Four posts inside an outdoor cabinet steady the top of a 120 kg resistor stack, whose weight rests on the floor. Heights are from the post's foot, sideways places from the cabinet's middle.

- Wall brackets take M8 bolts at heights 100 and 1420 mm, 364 mm from the middle. A cross member bolts to the same face at 1061 mm, where the stack's height may vary by some millimetres.
- An instrument bracket uses heights 1300 and 1420 mm on one post.
- The stack's end plates reach 290 mm from the middle and may be live: keep 65 mm of air. The wall is at 398 mm.
- The cross members are earthed through the posts, at worst with 400 A for 10 s.
- The posts go in through a door opening 692 x 1420 mm.
- Sheltered from rain, but damp; -40 to +40 °C.
- 800 a year.

The post carries little weight, but it must be stiff, adjustable and a sound earth conductor. An angle folded from 2 mm S235 does this cheaply. It is zinc plated and left unpainted, since paint would insulate the bolted faces.

The slotted face is 24 mm wide and the leg 20 deep. The free edge is 9 mm from the bolt line, at 355 mm from the cabinet's middle, which keeps 65 mm to the end plates.

Beside a slot about 63 mm² of steel remains. 400 A is then 6.3 A/mm², and 10 s of it warms the steel by only about 16 K.

Eighteen slots of 65 x 9 mm, 76 mm apart, let the cross member follow the stack's real height. A round 9 mm hole near each end fixes the post's own height at the upper bracket. The pattern is the same from both ends, so one part, turned over, serves all four corners.

At 1440 mm it is longer than the opening is high, and goes in aslant.

The part in CadQuery (millimetres):

```python
"""Upright. Slotted angle about its middle; the cross member lies on y = 0."""

import cadquery as cq

DECK_T = 2
CLEAR = {4: 4.5, 6: 6.6, 8: 9, 10: 11, 12: 14, 16: 17.5}  # clearance holes
RAIL_SLOT = 65
RAIL_PITCH = 76
UPRIGHT_L = 1440
UPRIGHT_W = 24
UPRIGHT_LEG = 20
UPRIGHT_EDGE = 9
UPRIGHT_SLOTS = 18
UPRIGHT_HOLE = 700

leg = UPRIGHT_W - UPRIGHT_EDGE  # outer face of the leg
bend = 2 * DECK_T  # outside radius; bends have an inside radius of DECK_T

upright = (
    cq.Workplane("XY")
    .moveTo(-UPRIGHT_EDGE, 0)
    .lineTo(leg - bend, 0)
    .tangentArcPoint((leg, -bend), relative=False)
    .lineTo(leg, -UPRIGHT_LEG)
    .lineTo(leg - DECK_T, -UPRIGHT_LEG)
    .lineTo(leg - DECK_T, -bend)
    .tangentArcPoint((leg - bend, -DECK_T), relative=False)
    .lineTo(-UPRIGHT_EDGE, -DECK_T)
    .close()
    .extrude(UPRIGHT_L / 2, both=True)
)

slots = (
    cq.Workplane("XZ")
    .rarray(1, RAIL_PITCH, 1, UPRIGHT_SLOTS)
    .slot2D(RAIL_SLOT, CLEAR[8], 90)
    .extrude(DECK_T)
)
holes = (
    cq.Workplane("XZ")
    .rarray(1, 2 * UPRIGHT_HOLE, 1, 2)
    .circle(CLEAR[8] / 2)
    .extrude(DECK_T)
)

result = upright.cut(slots).cut(holes)
```
